Inside a truck's drive gearbox, a motor pinion with 17 straight teeth of module 2 turns at up to 4,000 rpm. It must drive a shaft 76 mm away at 1,150 rpm, with a peak of 57 Nm on that shaft. Heights are from the top of the shaft's bearing. The shaft is 18 mm with a 6 x 6 x 20 key, and a thin M16 nut, 8 mm high, clamps the wheel down on the bearing's inner ring. A circlip with an opening of 40.7 mm surrounds the shaft just above the bearing. The gearbox floor lies at 6 mm, its lid at 38 mm, and its wall 64 mm from the shaft. The pinion's teeth run from 9 to 29 mm. The mesh dips in oil. Build rate: 150 a year.

Centre distance fixes the tooth count: 2 x 76 / 2 - 17 = 59. The tips reach 61, which leaves 3 to the wall.

The peak tooth force is 57 Nm / 59 mm = 970 N. It is small, but the pinion comes round fast and often, so the flanks need hardness. I use 16MnCr5, turned, hobbed and broached, then case-hardened and ground.

The teeth are 18 wide, from 10 to 28, and the pinion overlaps them by 1 at each end. A hub 30 in diameter and 10 long reaches down through the circlip to the bearing. It lifts the teeth 4 clear of the floor, and the nut above still ends 2 below the lid.

The wheel is shrunk onto the shaft over its key. The key alone would see 57 Nm / 9 mm = 6.3 kN, and without the shrink fit it would hammer at each reversal. The web is solid, since a wheel this small gains little from holes.

The part in build123d (millimetres):

```python
"""Gear wheel. z = 0 is the underside of the teeth, 10 above the top of the shaft's bearing."""

import math
from build123d import *

CLEARANCE = {3: 3.4, 4: 4.5, 5: 5.5, 6: 6.6, 8: 9, 10: 11, 12: 13.5, 16: 17.5}
UNDER = (Align.CENTER, Align.CENTER, Align.MAX)
CUT = Mode.SUBTRACT
GEAR_MODULE = 2
WHEEL_TEETH = 59
BACKLASH = 0.15
RING_H = 18
GEAR_H = 18
GEAR_HUB = 10
SLEW_INNER_PCD = 138
MOTOR_PCD = 168


def polar(r, angle):
    return r * math.cos(math.radians(angle)), r * math.sin(math.radians(angle))


def circle_of(pcd, count, start=0):
    return [polar(pcd / 2, start + 360 * k / count) for k in range(count)]


def outline(points):
    """The face inside the corners (x, y) or (x, y, radius)."""
    spans = []
    for a, b, c in zip(points[-1:] + points, points, points[1:] + points[:1]):
        p, r = Vector(b[:2]), b[2] if len(b) > 2 else 0
        u, v = (Vector(a[:2]) - p).normalized(), (Vector(c[:2]) - p).normalized()
        half = math.radians(u.get_angle(v)) / 2
        spans.append((p + u * r / math.tan(half), p + (u + v).normalized() * r * (1 / math.sin(half) - 1), p + v * r / math.tan(half)) if r else (p,))
    edges = []
    for span, following in zip(spans, spans[1:] + spans[:1]):
        if len(span) == 3:
            edges.append(Edge.make_three_point_arc(*span))
        if (following[0] - span[-1]).length > 1e-6:
            edges.append(Edge.make_line(span[-1], following[0]))
    face = Face(Wire(edges))
    return face if face.normal_at().Z > 0 else -face


def teeth(module, count):
    """An involute gear of 20 degrees, with a tooth on the x axis."""
    pitch, pressure = module * count / 2, math.radians(20)
    base, root, tip = pitch * math.cos(pressure), pitch - 1.25 * module, pitch + module

    def half_angle(r):
        roll = math.acos(min(base / r, 1))
        return math.degrees((math.pi * module / 2 - BACKLASH) / (2 * pitch) + math.tan(pressure) - pressure - math.tan(roll) + roll)

    flank = [root + (tip - root) * k / 5 for k in range(6)]
    edges = []
    for k in range(count):
        mid, step = 360 * k / count, 360 / count
        rise, fall = [polar(r, mid - half_angle(r)) for r in flank], [polar(r, mid + half_angle(r)) for r in flank[::-1]]
        edges += [Edge.make_spline([Vector(p) for p in rise]), Edge.make_line(rise[-1], fall[0]), Edge.make_spline([Vector(p) for p in fall]), Edge.make_line(fall[-1], polar(root, mid + step - half_angle(root)))]
    return Face(Wire(edges))


def turn(profile, mode=Mode.ADD):
    """Revolves the corners (r, z) about the z axis."""
    revolve(Plane.XZ * outline(profile), Axis.Z, mode=mode)


def block(x0, x1, y0, y1, z0, z1, mode=Mode.ADD):
    with Locations(((x0 + x1) / 2, (y0 + y1) / 2, (z0 + z1) / 2)):
        Box(abs(x1 - x0), abs(y1 - y0), abs(z1 - z0), mode=mode)


def bore(places, d, depth):
    with Locations(*places):
        Cylinder(d / 2, depth, align=UNDER, mode=CUT)


def sink(places, d, depth):
    """Countersunk holes for ISO 10642 screws."""
    bore(places, CLEARANCE[d], depth)
    with Locations(*places):
        Cone(d / 2, 1.12 * d, 0.62 * d, align=UNDER, mode=CUT)


def gear_blank(module, count, bore_d, height):
    tip, r = module * (count + 2) / 2, bore_d / 2
    return [(r + 0.5, 0), (tip, 0), (tip, height), (r + 0.5, height), (r, height - 0.5), (r, 0.5)]


GEAR_WHEEL = [(9.5, -GEAR_HUB), (15, -GEAR_HUB), (15, 0), *gear_blank(GEAR_MODULE, WHEEL_TEETH, 18, GEAR_H)[1:5], (9, 0.5 - GEAR_HUB)]
GEAR_KEY = (6, 11.8)
blank = GEAR_WHEEL
module = GEAR_MODULE
count = WHEEL_TEETH
key = GEAR_KEY
bolted = False

web = module * (count / 2 - 1.5)
with BuildPart() as p:
    turn([(min(r, web), z) for r, z in blank])
    if key:
        block(0, key[1], -key[0] / 2, key[0] / 2, -20, 40, CUT)
    if bolted:
        sink([(x, y, RING_H) for x, y in circle_of(SLEW_INNER_PCD, 6, 30)], 8, RING_H)
        bore([(x, y, RING_H) for x, y in circle_of(MOTOR_PCD, 6)], 6, RING_H)
    rim = Face(teeth(module, count).outer_wire(), [Wire.make_circle(web - 1)])
    add(Solid.extrude(rim, (0, 0, max(z for _, z in blank))))

result = p.part
```
